- Stiffens flat 3 mm steel walls of an oil mist collector against 5 kPa of suction. A collector has 15, so 1,200 are needed a year.
- Twelve stand upright in the filter bays, where oil runs down the walls. Heights are from the bay's lower edge: a partition's underside is at 864, and rails for a screen reach up to 89.
- A filter cartridge 610 across stands in each bay. Its axis is 397 mm from the side walls and 324 mm from the back wall, where two ribs stand 210 mm to either side of it.
- Three lie level above the upper doorways, between cross walls about 795 mm apart.
- The widest strip of wall that one rib serves is 359 mm.

One rib for both places keeps the cutting simple, so its length must suit the tighter one. At 770 mm it fits between screen rail and partition, which are 775 apart, and between the cross walls.

It is a 5 mm S235 plate standing on edge, 40 mm deep, laser cut and welded to the wall, then painted with it. On its own it carries 0.005 x 359 = 1.8 N/mm: 1.8 x 770² / 8 gives 133,000 N mm, and over 1,333 mm³ that is 100 N/mm². The wall welded to it lowers this further.

In the bays, 40 mm of depth leaves at least 46 mm between rib and cartridge for the air. Upright ribs don't dam the oil.

Over the last 40 mm each end slopes down to 10 mm. The bending is small there, and a full-depth end would load the thin wall at one hard point. A rib weighs about 1.2 kg.

The model, in CadQuery:

```python
"""Wall rib: x runs along it from its middle, and the wall's face is y = 0.

In a filter bay x points up, and x = 0 lies 479 above the bay's lower edge.
"""

import cadquery as cq

PLATE = 5
RIB_W = 40
RIB_NOSE = 10
WALL_RIB_L = 770


def mirrored(points):
    return [(-u, v) for u, v in points[::-1]]


length = WALL_RIB_L

half = [(length / 2, 0), (length / 2, RIB_NOSE), (length / 2 - RIB_W, RIB_W)]

result = (
    cq.Workplane("XY")
    .polyline([*half, *mirrored(half)])
    .close()
    .extrude(PLATE / 2, both=True)
)
```
